In the parcel, the sprung bumper of a robot vacuum cleaner must not knock against the body, so a removable block fills the gap at each of its two ends. From the gap's foot, its two upright faces rise 54 mm and stand 7.05 mm apart at the bottom and 7.6 mm at the top; the gap is 15 to 18 mm deep, open outward and upward, and on the bumper's side its face is only the edge of a 2.2 mm wall. A knock of 30 g on the 0.14 kg bumper puts about 20 N on each block, the gloss faces must not be scratched, and the owner pulls the blocks out by hand before the first run; 200,000 are needed a year.

The block must hold itself in, spare the gloss and come out with two fingers. Foam does all three, and a plain block can be die-cut from sheet.

The sheet is 8 mm thick. In a gap of 7.05 to 7.6 mm it is squeezed by 5 to 12 percent, enough to stay in by friction. The bumper bears on it with an edge of only 2.2 x 53 mm, so 20 N makes 0.17 MPa there. A light foam would yield, and a drop test has to settle the grade.

At 21 mm long the block stands 3 to 6 mm out of the rim, and at 55 mm high it ends 1 mm above the gap. The owner sees it and can grip it. The corners have a 2 mm radius.

CAD program (OpenSCAD, mm):

```openscad
// Shipping spacer, drawn lying flat: x runs outward along the gap, y up from the gap's foot, and z across the gap.

$fn = 96;

SPACER = [21, 8, 55];

module rect(x0, x1, y0, y1, r) {
    translate([x0 + r, y0 + r])
        offset(r = r)
            square([x1 - x0 - 2 * r, y1 - y0 - 2 * r]);
}

linear_extrude(height = SPACER[1])
    rect(0, SPACER[0], 0, SPACER[2], 2);
```
